This is the vacuum box of a robot's carton gripper, 120 a year. It hangs from a rod and spreads suction over a flat plate below it. Keep it under 2.5 kg, since every gram comes off the payload.

Datum: the middle of the top face. The plate below is 246 x 360 mm, sealed by a gasket, and has 0.8 mm orifices at 30 mm pitch, 7 across x and 11 along y, centred. All must open into the vacuum. The plate needs M3 screws all round and near the middle.

The rod's foot, 82 mm across, brings four M6 screws with thread seal on a 50 mm circle at 45°, 11 mm long below the face, and two 6 mm pins on that circle at x ±25, 7 mm long. An air fitting (M8) and a vacuum switch (M5) stand inside the rod at x 6.5 and -6.5.

Two ejectors, M16 x 1.5 and 96 mm long, go in from one end. Inside the box, a tee under the air fitting feeds them through two 4 mm hoses; it reaches 27.3 mm below the top face. Vacuum reaches 60 kPa; cartons weigh up to 18 kg.

A flat box with thin roofs and ribs is easily milled from 6061 plate in three set-ups, and has no welds to leak. The body is 30 mm high, which leaves room for the 16 mm ejector threads in its end wall.

Ribs 7 mm thick divide it into nine chambers. They run 38 to 45 mm from the middle, between the orifices at 30 and 60 mm, so none is blocked. Notches 14 mm square join the chambers, and one of them lets both air hoses through to the ejectors, side by side.

The roofs are 3 mm. Over the 76 mm span, full vacuum makes about 0.5 x 0.06 x 76² / 3² = 19 MPa. Only the middle roof is 11 mm, to give the M6 screws and the air fitting their full thread. What remains weighs about 2.1 kg; the solid plate would be 7.2 kg.

The outer wall is 8 mm and holds the ejectors' threads. Sixteen M3 threads sit in wall and rib crossings, where the plate needs holding against the gasket.

CAD program (CadQuery, mm):

```python
"""Gripper body."""

import math
import cadquery as cq

PITCH = {3: 0.5, 4: 0.7, 5: 0.8, 6: 1, 8: 1.25, 10: 1.5, 12: 1.75, 20: 2.5}
PINS = 2
ISO_CIRCLE = 50
ISO_PIN = 6
ROD_PIN_L = 12
GRIP_W = 246
GRIP_L = 360
GRIP_H = 30
GRIP_WALL, GRIP_RIB, GRIP_CELL, GRIP_ROOF, GRIP_BOSS, GRIP_CORNER = 8, 7, 76, 3, 11, 7
CHANNEL_W = 14
CHANNEL_H = 14
EJECTOR_X = 18
EJECTOR_Z = -16
PORT_X = 6.5
GRIP_EDGE = 1


def circle_of(d, count, start=0):
    """Points spaced evenly on a circle."""
    turns = [math.radians(start + 360 * k / count) for k in range(count)]
    return [(d / 2 * math.cos(a), d / 2 * math.sin(a)) for a in turns]


def corners_of(w, h, x=0, y=0):
    return [(x + i * w / 2, y + k * h / 2) for i in (-1, 1) for k in (-1, 1)]


def both_sides(x, ys):
    return [(side * x, y) for y in ys for side in (1, -1)]


def holes(part, face, spots, d, depth):
    """Plain holes that go into a face, against its z."""
    return part.copyWorkplane(cq.Workplane(face)).pushPoints(spots).circle(d / 2).cutBlind(-depth)


def tapped(part, face, spots, d, depth):
    """Blind threads, with the tap drill two pitches deeper."""
    part = holes(part, face, spots, d, depth)
    return holes(part, face, spots, d - PITCH[d], depth + 2 * PITCH[d])


def underside(z):
    return cq.Plane((0, 0, z), (1, 0, 0), (0, 0, -1))


def iso_spots():
    return circle_of(ISO_CIRCLE, 4, 45)


def gripper_pin_spots():
    return circle_of(ISO_CIRCLE, PINS)


def gripper_pockets():
    """The nine vacuum chambers as (x, y, width, length, depth); the middle one has a thick roof for the rod."""
    edge = GRIP_CELL / 2 + GRIP_RIB
    bands = [[(-(half + edge) / 2, half - edge), (0, GRIP_CELL), ((half + edge) / 2, half - edge)] for half in (GRIP_W / 2 - GRIP_WALL, GRIP_L / 2 - GRIP_WALL)]
    return [(x, y, w, l, GRIP_H - (GRIP_ROOF if x or y else GRIP_BOSS)) for x, w in bands[0] for y, l in bands[1]]


def gripper_channels():
    """Notches in the ribs that join the chambers, as (x, y, angle)."""
    rib = (GRIP_CELL + GRIP_RIB) / 2
    rows = sorted({y for _, y, *_ in gripper_pockets()})
    return [(x, y, 0) for x, y in both_sides(rib, rows)] + [(0, y, 90) for y in (-rib, rib)]


def gripper_screw_spots():
    rib, x, y = (GRIP_CELL + GRIP_RIB) / 2, (GRIP_W - GRIP_WALL) / 2 - 1, (GRIP_L - GRIP_WALL) / 2 - 1
    return corners_of(2 * x - 2, 2 * y - 2) + corners_of(2 * x, 2 * rib) + corners_of(2 * rib, 2 * y) + corners_of(2 * rib, 2 * rib)


def ejector_face():
    return cq.Plane((0, GRIP_L / 2, EJECTOR_Z), (1, 0, 0), (0, 1, 0))


body = (
    cq.Workplane("XY")
    .rect(GRIP_W, GRIP_L)
    .extrude(-GRIP_H)
    .edges("|Z")
    .fillet(3)
    .faces(">Z")
    .edges()
    .chamfer(GRIP_EDGE)
)
for x, y, w, l, depth in gripper_pockets():
    pocket = cq.Workplane("XY", origin=(x, y, -GRIP_H)).rect(w, l).extrude(depth).edges("|Z").fillet(GRIP_CORNER)
    body = body.cut(pocket)
for x, y, angle in gripper_channels():
    channel = cq.Workplane("XY").box(GRIP_RIB + 2, CHANNEL_W, CHANNEL_H, centered=(True, True, False))
    body = body.cut(channel.rotate((0, 0, 0), (0, 0, 1), angle).translate((x, y, -GRIP_H)))
top = cq.Plane.XY()
body = holes(body, top, iso_spots(), 6, GRIP_BOSS)
body = holes(body, top, gripper_pin_spots(), ISO_PIN, ROD_PIN_L / 2 + 1.5)
body = holes(body, top, [(PORT_X, 0)], 8, GRIP_BOSS)
body = holes(body, top, [(-PORT_X, 0)], 5, GRIP_BOSS)
body = holes(body, ejector_face(), both_sides(EJECTOR_X, [0]), 16, GRIP_WALL)
body = tapped(body, underside(-GRIP_H), gripper_screw_spots(), 3, 8)

result = body
```
